Cables and air tubes rise through a robot's base inside a hollow shaft that turns at 3,750 rpm. They need a guard that keeps them off it. The lines are five of 4 mm, one of 4.5 and one of 6, and they twist and slide as the shoulder swings ±170°.

Heights are in mm from the shoulder's gear face, up being plus. The shaft's bore is Ø29, from −64 to +7.5. The guard is held by the shoulder, an aluminium casting, and turns with it. A Ø47 bearing seat ends there at +8.5; above it a Ø43 bore runs to +13, and then a Ø30 passage. It must stay put without screws, as none can be reached. The air inside is warm and slightly greasy. 1,500 a year.

Between lines and shaft there is room for only a thin tube. I make it 28 mm outside, which leaves 0.5 mm to the shaft all round, and 25 inside. The seven lines fill 107 of its 491 mm², so they can twist freely.

A head of 43.06 mm is pressed into the shoulder's 43 mm bore and holds the tube at that end. Both pieces are aluminium, so the fit keeps its grip when warm. That, and easy turning, settles 6061-T6.

The tube ends at −65, 1 mm past the shaft, to keep the lines off the turning edge. The top opens in a 2 mm cone, where the lines bend toward the shoulder, and the lower edge is broken 0.6 mm.

The model, in build123d:

```python
"""J1 sleeve."""

import math
from types import SimpleNamespace as Sizes
from build123d import *

BEARING = {"683": (3, 7, 3), "685": (5, 11, 5), "688": (8, 16, 5), "6800": (10, 19, 5), "6900": (10, 22, 6), "6902": (15, 28, 7),
           "6805": (25, 37, 7), "6807": (35, 47, 7), "6808": (40, 52, 7), "6811": (55, 72, 9)}
DISC_SPRING = {"6805": (36.6, 20.4, 0.5, 1.3, 0.9)}
THRUST_SHIM = {"688": (13, 15.8, 0.3), "6900": (18, 21.8, 0.3), "6807": (43, 46.8, 1)}
LEAD = 0.5  # lead-in chamfer of seats and pilots
SLEEVE_TIGHT, SLEEVE_SEAT = 0.06, 6  # interference of a cable sleeve; from the gear face, its seat ends at the bearing's width plus so much
LARGE = Sizes(frame=60, corner=79, pilot=50, circle=70, screw=4, angles=(45, 135, 225, 315), flange=6, shaft=14, plate=4, lead=20,
              brake=64, brake_high=14.5, brake_circle=57, brake_screw=3, teeth_at=20, teeth=9.5, encoder=(52, 22),
              ears=((-17, 38), (-17, -38), (38, 0)))
SMALL = Sizes(frame=40, corner=53, pilot=30, circle=46, screw=3, angles=(45, 225), flange=5, shaft=8, plate=3, lead=-28,
              brake=41, brake_high=12, brake_circle=35.5, brake_screw=2.5, teeth_at=16.5, teeth=6.5, encoder=(36, 17),
              ears=((-27, 0), (27, 0)))
PULLEY_FLANGE = 1
HAT_25 = Sizes(outer=110, outer_high=19, outer_circle=102, outer_screws=8, inner=85, high=34, inner_circle=77, inner_angles=range(0, 360, 45),
               screw=4, flex=62, cam=37, bearing="6807", journal=34, hollow=29)
HAT_17 = Sizes(outer=80, outer_high=16, outer_circle=74, outer_screws=8, inner=60, high=26.5, inner_circle=54, inner_angles=(0, 45, 135, 180, 225, 315),
               screw=3, flex=42, cam=27, bearing="6805", journal=24, hollow=21)
J1_FACE, J1_TEETH = 186, 122  # heights of the reducer's output face and of the belt
J4_FACE, J4_WEB = 64.5, (-31, -23)


def polygon(*corners):
    """A face through corners (x, y), or (x, y, radius) where they are rounded."""
    area = sum(a[0] * b[1] - a[1] * b[0] for a, b in zip(corners, corners[1:] + corners[:1]))
    corners = corners[::1 if area > 0 else -1]
    points, runs = [Vector(*c[:2]) for c in corners], []
    for corner, before, here, after in zip(corners, points[-1:] + points, points, points[1:] + points[:1]):
        radius, back, on = sum(corner[2:]), (before - here).normalized(), (after - here).normalized()
        half = math.radians(back.get_angle(on)) / 2
        runs.append([here + back * radius / math.tan(half), here + (back + on).normalized() * radius * (1 / math.sin(half) - 1),
                     here + on * radius / math.tan(half)] if radius else [here])
    with BuildLine(mode=Mode.PRIVATE) as rim:
        for run, following in zip(runs, runs[1:] + runs[:1]):
            if len(run) > 1:
                ThreePointArc(*run)
            if (following[0] - run[-1]).length > 1e-6:
                Line(run[-1], following[0])
    return Face(Wire(rim.edges()))


def turned(profile, place=Location(), mode=Mode.ADD):
    """Revolves a half section of (radius, z) corners about the z axis of place."""
    revolve(place * (Plane.XZ * polygon(*profile)), Axis(place), mode=mode)


backed = lambda bearing: BEARING[bearing][2] + (DISC_SPRING | THRUST_SHIM)[bearing][-1]  # width of a bearing with the spring or shim behind it
J4_BEARING = J4_WEB[1] + 1  # front face of the rear bearing


def stepped(outside, inside=(), edge=LEAD):
    """A profile from the (diameter, z0, z1) steps of the outside and of the bore, both going up.
    Outer corners are chamfered where the step is high enough."""
    rim = [(d / 2, z) for d, *ends in outside for z in ends]
    rim += [(d / 2, z) for d, *ends in inside for z in ends][::-1] or [(0, outside[-1][2]), (0, outside[0][1])]
    profile = []
    for before, (r, z), after in zip(rim[-1:] + rim, rim, rim[1:] + rim[:1]):
        back, on = Vector(before[0] - r, before[1] - z), Vector(after[0] - r, after[1] - z)
        size = min(edge, 0.3 if min(back.length, on.length) < 2 else edge)
        if r and on.cross(back).Z > 0 and min(back.length, on.length) > 0.9:
            profile += [(round(r + way.X * size, 3), round(z + way.Y * size, 3)) for way in (back.normalized(), on.normalized())]
        else:
            profile.append((r, z))
    return profile


J1_BACK = J1_FACE - HAT_25.high
J1_BEARING = J1_BACK - 2  # upper face of the lower bearing
HOLLOW = dict(J1=(HAT_25, J1_BEARING - J1_FACE, J1_TEETH + LARGE.teeth + PULLEY_FLANGE - J1_FACE, LARGE.teeth + PULLEY_FLANGE),
              J4=(HAT_17, J4_BEARING - J4_FACE, J4_WEB[0] - SMALL.teeth_at - J4_FACE, SMALL.teeth + PULLEY_FLANGE))
SLEEVE_BORE = dict(J1=25, J4=17.5)


def sleeve_profile(joint):
    """Its head lies behind the bearing, where at J4 it carries the spring, and opens in a cone toward the link that it turns with."""
    hat, _, pulley_at, pulley_wide = HOLLOW[joint]
    _, seat, wide = BEARING[hat.bearing]
    end, head, top, r = pulley_at - pulley_wide - 1, backed(hat.bearing) + 0.5, wide + SLEEVE_SEAT, SLEEVE_BORE[joint] / 2
    profile = stepped([(hat.hollow - 1, end, head), (seat - 4 + SLEEVE_TIGHT, head, top)], [(2 * r, end, top)], 0.3)
    return profile[:-4] + [(r + 2, top), (r, top - 2), (r, end + 0.6), (r + 0.6, end)]


with BuildPart() as sleeve:
    turned(sleeve_profile("J1"))

result = sleeve.part
```
